- Carrying handle of a 7 kg ROV, and the place where its tether is tied off so that the plug takes no pull.
- It stands along the crown of the hull, an aluminium 6061 tube 100 mm across.
- Two gussets of the same alloy, 6 mm thick, cross the hull 64 mm ahead of and behind the handle's middle. Each has a slot for this part, 8.2 mm wide and open at the top, with its floor 8 mm above the crown.
- Four fingers must pass under: 75 mm wide, 18 mm thick.
- The tether's ties need several points along the length.
- Load: 200 N at the middle, up to 30 degrees off vertical.
- The transport case leaves 99 mm above the crown.
- Sea water and deck knocks. 50 a year.

Handle and tie-off share one 8 mm plate of 6061, which fills the gussets' slots and welds to the hull. It is laser-cut, so the outline is free: an arc of 88 mm radius, 50 mm high, with no corner for the tether to catch on.

The hand opening is 114 mm long at the hull, 76 mm at its top and 21.5 mm high. That leaves a bar 28.5 mm deep. The leaning pull puts 100 N sideways on it: 100 x 114 / 4 = 2850 N mm. The bending is greatest at the middle eye, where the section is 19.5 x 8² / 6 = 208 mm³, less 6 for the rounded edges, so 14 MPa. The upward part adds about 5 MPa. The eyes 32 mm to each side leave less, 17 mm or 181 - 6 = 175 mm³, but the sideways bending there is only 50 x 25 = 1250 N mm, so 7 MPa.

Notches 6.2 mm wide and 8 mm high straddle the gussets. One 9 mm eye and four of 5.5 mm spread the tether's ties along the arc. The small ones are drilled, being narrower than the plate is thick.

Square edges would cut into the hand and chafe the ties. So the edges of the arc, the hand opening and the eyes are rounded to 1 mm on both faces, before the plate is welded in. Those at the hull and in the notches stay square for the welds.

CAD program (CadQuery, mm):

```python
"""Fin, drawn lying flat: x runs along the hull from the handle's middle, y up from the crown, z through the plate."""

import math

import cadquery as cq

FIN_T, FIN_H, FIN_R = 8, 50, 88
FIN_HAND = (57, 38, 21.5)  # hand slot: half its foot, half its top, height
FIN_HOLES = [(0, 38, 9), *[(s * x, h, 5.5) for s in (-1, 1) for x, h in ((32, 35), (57, 21.5))]]
FIN_EDGE = 1  # rounding, for the hand and the tether's ties
GUSSET_T = 6
GUSSET_AT = 64
GUSSET_H = 16

foot, top, high = FIN_HAND
half = math.sqrt(FIN_R**2 - (FIN_R - FIN_H) ** 2)  # half the fin's length at the hull

hand = (
    cq.Workplane("XY")
    .polyline([(foot, 0), (top, high), (-top, high), (-foot, 0)])
    .close()
    .extrude(FIN_T)
    .edges("|Z and >Y")
    .fillet(6)
)
# halving joint
notches = (
    cq.Workplane("XY")
    .pushPoints([(-GUSSET_AT, 0), (GUSSET_AT, 0)])
    .rect(GUSSET_T + 0.2, GUSSET_H)
    .extrude(FIN_T)
)

fin = (
    cq.Workplane("XY")
    .moveTo(half, 0)
    .threePointArc((0, FIN_H), (-half, 0))
    .close()
    .extrude(FIN_T)
    .cut(hand)
    .cut(notches)
)
for x, y, d in FIN_HOLES:  # eyes for the tether's strain relief
    fin = fin.cut(cq.Workplane("XY").center(x, y).circle(d / 2).extrude(FIN_T))

# the edges at the hull and in the notches stay square for the welds
result = (
    fin.faces("<Z or >Z")
    .edges()
    .filter(lambda edge: edge.BoundingBox().ymax > GUSSET_H / 2 + 1)
    .fillet(FIN_EDGE)
)
```
